Rain has to stay off a lens and its roll drive. Please design the soft cover in front of the camera frame. Lengths run forward from the frame, and heights count from the lens axis.

At the frame the cover fastens round a hoop, 173 wide, reaching 92.5 up and 90.5 down. The roll servo, Ø32, lies parallel to the lens, 70 above it, from 25 to 120. Its pivots reach 61 sideways and 66 up, as far as 30. Its cable plugs in on the left, seen from behind, at 111, and passes 54 out and 60 up at 74 on its way back to the frame. The lens ends at 274 and is Ø118 there. From 136 to 202 a rounded servo box on its top reaches 62 from the axis and swings 32° each way.

The whole head tilts about a level axis at length 64, and a beam 236 from that axis must clear as the lens swings up, to 92° at most. Keep the front open for the picture. Light weight counts. We need 12 a year.

Twelve covers don't pay for a moulding tool, so stiffened coated fabric, 1.5 mm thick, is shaped over a block and trimmed at both ends. It holds its form in wind and weighs little.

The top stays 93 to 96 mm high past the end of the roll servo, whose own top is at 86. From there it slopes down to 66 at the front. That slope is for the beam: the upper front corner is 286 − 64 = 222 ahead of the tilt axis and 66 above it, so it swings at 232 mm and passes the beam with 4 to spare. The lower front corner, 94 below the axis, would swing at 241, but when the tilt ends at 92° it has risen only to 225, 11 short of the beam's height.

The sleeve is 286 long, 12 more than the lens, and measures 157 × 160 mm outside in front. Behind that it narrows to a waist about 132 wide at 192, swells to 137 at 160 and is back to 132 at 128. A block that only parts at the waist would be caught there by 5 mm, so each half is made of segments round a core that draws out first. They then fold inward and leave through both ends.

The part in build123d (millimetres):

```python
"""Lens sleeve."""

from functools import cache
from math import cos, hypot, radians, sin
from build123d import *

COVER_T = 1.5
COVER_POINTS = 40
SLEEVE_ROWS = [(0, 88, 88, 94, 92, 3), (32, 84, 79, 95, 83, 2.5), (64, 79, 67, 94, 76, 2.2), (96, 80, 62, 96, 79, 2.1), (128, 77, 55, 93, 75, 2.1), (160, 81, 56, 87, 80, 2.1),
               (192, 77, 55, 81, 78, 2.2), (224, 78, 67, 73, 87, 3), (256, 78, 81, 68, 92, 5), (286, 76, 81, 66, 94, 6)]  # length, left, right, top, bottom, fullness
Z = Vector(0, 0, 1)


def polar(radius, angle):
    return radius * cos(radians(angle)), radius * sin(radians(angle))


def circle_of(diameter, count, start=0):
    return [polar(diameter / 2, start + 360 * k / count) for k in range(count)]


def closed_curve(ring):
    return Edge.make_spline(ring, periodic=True, parameters=list(range(len(ring) + 1)))


def draped(rings, steps=3):
    """Rings between the given ones, on cubic curves that start and end along z."""
    padded, cloth = [rings[1], *rings, rings[-2]], []
    for k in range(steps * (len(rings) - 1)):
        t, four = k % steps / steps, padded[k // steps:][:4]
        points = [b + ((c - a) + ((2 * a - 5 * b + 4 * c - d) + (3 * (b - c) + d - a) * t) * t) * t / 2 for a, b, c, d in zip(*four)]
        cloth.append([Vector(p.X, p.Y, four[1][0].Z * (1 - t) + four[2][0].Z * t) for p in points])
    return [*cloth, rings[-1]]


@cache
def sleeve_rings():
    rings = []
    for length, left, right, top, bottom, fullness in SLEEVE_ROWS:
        ways = [(x, y, (abs(x) ** fullness + abs(y) ** fullness) ** (-1 / fullness)) for x, y in circle_of(2, COVER_POINTS)]
        rings.append([Vector((left if x > 0 else right) * x * r, (top if y > 0 else bottom) * y * r, length) for x, y, r in ways])
    return draped(rings)


def drawn_in(rings, wall):
    """The rings of the surface that lies a wall inside."""
    inside = []
    for k, ring in enumerate(rings):
        (below, above), points = (rings[k - 1], rings[k + 1]) if 0 < k < len(rings) - 1 else (ring, ring), []
        for i, point in enumerate(ring):
            out, run = (ring[(i + 1) % len(ring)] - ring[i - 1]).cross(Z).normalized(), above[i] - below[i]
            points.append(point - out * wall * hypot(1, run.dot(out) / (run.Z or 1)))
        inside.append(points)
    return inside


def cloth_sections(rings):
    return [Face(Wire([closed_curve(ring)])) for ring in rings]


@cache
def make_lens_sleeve():
    with BuildPart() as sleeve:
        loft(cloth_sections(sleeve_rings()))
        loft(cloth_sections(drawn_in(sleeve_rings(), COVER_T)), mode=Mode.SUBTRACT)
    return sleeve.part


result = make_lens_sleeve()
```
